- Closes the front of an instrument cabinet below a sloping control panel, and comes off for service.
- Datum: cabinet centre, z from the bench.
- Slips over a skirt: outer faces x ±236 and y −278.5, corner radius 23.5, up to z 43. M4 threads in its sides at y −228, z 35.
- Lower edge no lower than z 25.
- Side walls: front edges at y −211, outer faces x ±237.5, to be flush.
- Panel above: 2 mm sheet whose top face falls forward at 27° from y −212, z 193. Three pins under it stand about 2 mm behind this part's upper front edge.
- Earth: the cabinet runs on 230 V. An M4 × 12 stud, a separate part welded inside the front at x 22, z 60, takes an earth wire from the cabinet's base.
- Load: a hand pushing on the front.
- White, wiped with ethanol. 300 a year.

The skirt already gives the shape, so the cover is a U wrapped round it: 1.5 mm DC01, laser cut, rolled at two corners to 25 mm outside radius, and powder coated white. At that thickness its sides lie flush with the walls.

The upper edge is cut to the panel's 27° and stays 0.8 mm below the sheet along its inner side, so coating and bending errors don't jam it. As the edge is square to the cover's face, the gap narrows to about 0.5 mm at the outside of the front corners. It falls from about z 190 at the walls to z 156 at the front. A 0.4 mm gap parts it from the walls.

Two screws low on the sides, in 4.5 mm holes, are enough. The skirt backs the lower edge and the pins back the upper one when someone pushes. With no flange at top or bottom, the cover slides off forwards and down, along the slope. It drops about 35 mm on the way, more than the 25 mm below it, so the cabinet is first drawn a little over the bench's edge.

The earth stud is welded on before coating, and the coat is masked round it, since painted joints can't be trusted to earth the cover. For service the mains plug is pulled first. The earth wire is undone as the cover comes away, and goes back on before the cover does.

CAD program (build123d, mm):

```python
"""Front cover."""

from build123d import *

SIDE, BACK, CORNER_R = 237.5, 280, 25
BASE_Z = 25
DECK_Z = 193
SKIN, PLATE = 1.5, 2
CREASE_Y, SEAM_Y, SLOPE = -212, -211, 27
COVER_SCREW = (-228, 35)


def on_side(y, z, x=SIDE):
    return Pos(x, y, z) * Rot(90, 90 if x > 0 else -90, 0)


FASCIA = Pos(0, CREASE_Y, DECK_Z) * Rot(SLOPE, 0, 0)


def outline(points):
    """A polygon; a third number rounds that corner."""
    with BuildSketch() as sketch:
        Polygon(*[p[:2] for p in points], align=None)
        for x, y, r in (p for p in points if len(p) == 3):
            fillet(sketch.vertices().sort_by_distance((x, y, 0))[0], r)
    return sketch.sketch


half, front, end = SIDE - SKIN, SKIN - BACK, SEAM_Y - 0.4
with BuildPart() as room:
    with BuildSketch(Plane.XY.offset(BASE_Z)):
        add(outline([(-half, end), (-half, front, CORNER_R - SKIN), (half, front, CORNER_R - SKIN), (half, end)]))
    extrude(amount=DECK_Z - BASE_Z)
    split(bisect_by=Plane(FASCIA).offset(-PLATE - 0.8), keep=Keep.BOTTOM)
with BuildPart() as part:
    thicken(Shell([f for f in room.faces() if abs(f.normal_at().Z) < 0.1 and f.normal_at().Y < 0.1]), SKIN)
    with Locations(on_side(*COVER_SCREW)):
        Hole(2.25)

result = part.part
```
